A robot's shoulder needs a solid end stop at each end of its travel. Design one block that serves both; that makes 400 a year.

Each sits on a flat machined seat, with radii measured from the shoulder axis. Behind it stands a machined shoulder 12 mm high. M12 threads, 26 deep, lie at radii 186 and 214, 21 mm in front of that shoulder. A polyurethane buffer 40 mm across comes round on the arm, its centre at radius 200 and 25 mm above the seat. It must be met 42 mm in front of the shoulder. Motor peak torque and gravity together press with 49 kN. Keep outside radius 166, clear of the reducer's flange, and below 55 mm over the seat, clear of the passing arm.

At 49 kN the block must not rely on screw friction, so its back lies flat against the seat's shoulder, which takes the thrust. The screws only keep it from tipping. The buffer pushes 25 mm up and the shoulder answers at about 6, so the tipping moment is 49 × 19 = 930 N m. About the back edge, 21 mm from the screws, that is 22 kN on each M12, less than half of a usual preload near 50 kN.

The block is 56 wide, 42 deep and 43 high. That covers the 40 mm buffer across its full width and all but its top 2 mm. The screw heads sink 13 mm, out of the arm's way. The shape is symmetrical about radius 200, so the same block turned round serves the other end.

It is milled from C45 block with 2 mm corners. The striking face is plain. Nothing on the robot would fit into holes there, even two of 5 mm would cost a jig and another clamping, and the buffer would be squeezed against their edges.

The model, in OpenSCAD:

```openscad
// Shoulder stop. x is the radius from the shoulder axis, z the height over the seat, and the seat's shoulder lies at y = -30.

$fn = 96;
eps = 0.01;

// ISO 4762, M12: clearance hole, counterbore
CLEARANCE_D = 13.5;
SINK_D = 20;
SINK = 13;

STOP_IN = 172;
STOP_OUT = 228;
STOP_FACE = 12;
STOP_BACK = -30;
STOP_THICK = 43;
STOP_MID = (STOP_IN + STOP_OUT) / 2;
STOP_SPOTS = [for (x = [-14, 14]) [STOP_MID + x, (STOP_FACE + STOP_BACK) / 2]];
STOP_ROUND = 2;

module rounded_outline() {
    translate([STOP_IN, STOP_BACK])
        offset(r = STOP_ROUND) offset(delta = -STOP_ROUND)
            square([STOP_OUT - STOP_IN, STOP_FACE - STOP_BACK]);
}

// A counterbored through hole, sunk from the top face.
module passing() {
    translate([0, 0, -eps])
        cylinder(d = CLEARANCE_D, h = STOP_THICK + 2 * eps);
    translate([0, 0, STOP_THICK - SINK])
        cylinder(d = SINK_D, h = SINK + eps);
}

module stop() {
    difference() {
        linear_extrude(height = STOP_THICK) rounded_outline();
        for (spot = STOP_SPOTS) translate(spot) passing();
    }
}

stop();
```
